Design the shaft that drives the last gear stage of a robot's forearm roll axis.

Positions count along the shaft from the inner face of the first bearing:

- From 24 to 58 mm it drives a wheel of 85 teeth, module 3, at 153 mm between centres. The ratio is 5:1.
- From 66 to 94 mm it carries a wheel of 68 teeth, module 2, and 38 mm bore, which brings in the torque. That wheel has a keyway for a 10 x 8 x 25 key and must not creep.
- The second bearing's inner face is at 99.7 mm. Both bearings are NJ 205, 25 x 52 x 15 mm, with a static rating of 27 kN.
- Torque: 250 N m continuous, 625 N m peak, reversing, at up to 142 rpm.
- It runs in an oil-filled case.

The yearly need is 150.

A 5:1 ratio against 85 teeth means 17, about the fewest that a 20° hob cuts without undercutting. The teeth are cut into the shaft itself, since a separate pinion would leave little metal over a bore.

At peak the tooth force is 625 / 0.0255 = 24.5 kN. Over 34 mm of module 3 that bends the root with about 800 MPa, so the shaft is 16MnCr5, hobbed and case-hardened. The teeth run 1 mm past the wheel on each side.

The wheel's seat is ground to 38.06 mm for a shrink fit, with a keyseat 5 mm deep as a second hold. A 42 mm shoulder between teeth and seat locates the wheel. The journals are ground to 25.012 mm, and 32 mm shoulders behind them stop the inner rings. Both meshes together load the worse bearing with at most about 18.5 kN, under its 27 kN.

CAD program (build123d, mm):

```python
"""Final pinion. z = 0 is the first bearing's inner face, and the brief's positions count from there toward -z."""

import math
from collections import namedtuple
from functools import cache
from build123d import *

LEAD_IN = 0.8
SNUG = 0.012
CASE_FLOOR = -200
COVER_FLOOR = -300
Stage = namedtuple("Stage", "module pinion wheel x width")
SECOND = Stage(2, 17, 68, -266, 28)
FINAL = Stage(3, 17, 85, -224, 34)
BACKLASH = 0.02
B_NJ205 = (25, 52, 15)
WAYS = {"+X": (1, 0, 0), "-X": (-1, 0, 0), "+Y": (0, 1, 0), "-Y": (0, -1, 0), "+Z": (0, 0, 1), "-Z": (0, 0, -1)}
SIDES = (-1, 1)


def facing(way, x=0, y=0, z=0):
    """A place whose z axis points along way."""
    return Location(Plane((x, y, z), x_dir=(0, 1, 0) if "X" in way else (1, 0, 0), z_dir=WAYS[way]))


def polar(radius, angle, u=0, v=0):
    return u + radius * math.cos(math.radians(angle)), v + radius * math.sin(math.radians(angle))


def outline(*corners):
    """A polygon of corners (u, v), or (u, v, radius) where it is rounded."""
    if sum(a[0] * b[1] - a[1] * b[0] for a, b in zip(corners, corners[1:] + corners[:1])) < 0:
        corners = corners[::-1]
    turns = []
    for before, corner, after in zip(corners[-1:] + corners, corners, corners[1:] + corners[:1]):
        at = Vector(corner[:2])
        if len(corner) == 2:
            turns.append([at])
            continue
        a, b, radius = (Vector(before[:2]) - at).normalized(), (Vector(after[:2]) - at).normalized(), corner[2]
        half = math.acos(a.dot(b)) / 2
        leg, crown = radius / math.tan(half), radius / math.sin(half) - radius
        turns.append([at + a * leg, at + (a + b).normalized() * crown, at + b * leg])
    with BuildSketch() as sketch:
        with BuildLine():
            for turn, following in zip(turns, turns[1:] + turns[:1]):
                if len(turn) == 3:
                    ThreePointArc(*turn)
                Line(turn[-1], following[0])
        make_face()
    return sketch.sketch


@cache
def teeth(module, count):
    """An involute spur gear of 20 degrees with a tooth on the u axis."""
    pitch = module * count / 2
    base, root, tip = pitch * math.cos(math.radians(20)), pitch - 1.25 * module, pitch + module

    def half(r):
        involute = lambda a: math.tan(a) - a
        return math.degrees((math.pi / 2 - BACKLASH) / count + involute(math.radians(20)) - involute(math.acos(min(base / r, 1))))

    low = max(base, root)
    flank = [low + (tip - low) * f for f in (0, 0.1, 0.3, 0.6, 1)]
    with BuildSketch() as sketch:
        with BuildLine():
            for k in range(count):
                middle = 360 * k / count
                for s in SIDES:
                    Spline(*(polar(r, middle + s * half(r)) for r in flank))
                    if base > root:
                        Line(polar(root, middle + s * half(root)), polar(base, middle + s * half(base)))
                ThreePointArc(*(polar(tip, middle + s * half(tip)) for s in (-1, 0, 1)))
                Line(polar(root, middle + half(root)), polar(root, middle + 360 / count - half(root)))
        make_face()
    return sketch.sketch


def turned(*corners, at=Location()):
    """A solid of revolution about the z axis of at, from corners (radius, z)."""
    with BuildPart() as p:
        revolve(Plane.XZ * outline(*corners), Axis.Z)
    return at * p.part


Key = namedtuple("Key", "shaft width height length sunk tight")  # DIN 6885 A, and the interference of its hub
KEY_38 = Key(38, 10, 8, 25, 5, 0.06)


def tip_radius(module, count):
    return module * (count / 2 + 1)


PinionShaft = namedtuple("PinionShaft", "stage bearing steps key key_z")
END_PLAY = 0.3
CASE_DEPTH, SECOND_Z = COVER_FLOOR - CASE_FLOOR + END_PLAY, SECOND.x - CASE_FLOOR
FINAL_PINION = PinionShaft(FINAL, B_NJ205, ((32, -23), (2 * tip_radius(FINAL.module, FINAL.pinion), -59),
    (42, SECOND_Z), (KEY_38.shaft + KEY_38.tight, SECOND_Z - SECOND.width), (32, CASE_DEPTH)), KEY_38, SECOND_Z - SECOND.width / 2)


def pinion_profile(shaft):
    r, width = (shaft.bearing[0] + SNUG) / 2, shaft.bearing[2]
    points, z = [(0, width), (r - LEAD_IN, width), (r, width - LEAD_IN), (r, 0)], 0
    for d, end in shaft.steps:
        points, z = points + [(d / 2, z), (d / 2, end)], end
    return (*points, (r, z), (r, z - width + LEAD_IN), (r - LEAD_IN, z - width), (0, z - width))


def pinion_span(shaft):
    """Where the teeth begin and end: they stand 1 beyond the wheel on each side."""
    front = shaft.stage.x - CASE_FLOOR + 1
    return front - shaft.stage.width - 2, front


def keyseat(shaft):
    return facing("+X", shaft.key.shaft / 2 - shaft.key.sunk, 0, shaft.key_z)


def parallel_key(key):
    with BuildPart() as p:
        with BuildSketch():
            SlotOverall(key.length, key.width, rotation=90)
        extrude(amount=key.height)
    return p.part


shaft = FINAL_PINION

z0, z1 = pinion_span(shaft)
root = shaft.stage.module * (shaft.stage.pinion / 2 - 1.4)
with BuildPart() as p:
    add(turned(*[(min(r, root), z) for r, z in pinion_profile(shaft)]))
    extrude(Plane.XY.offset(z0) * teeth(shaft.stage.module, shaft.stage.pinion), z1 - z0, dir=(0, 0, 1))
    add(keyseat(shaft) * parallel_key(shaft.key), mode=Mode.SUBTRACT)

result = p.part
```
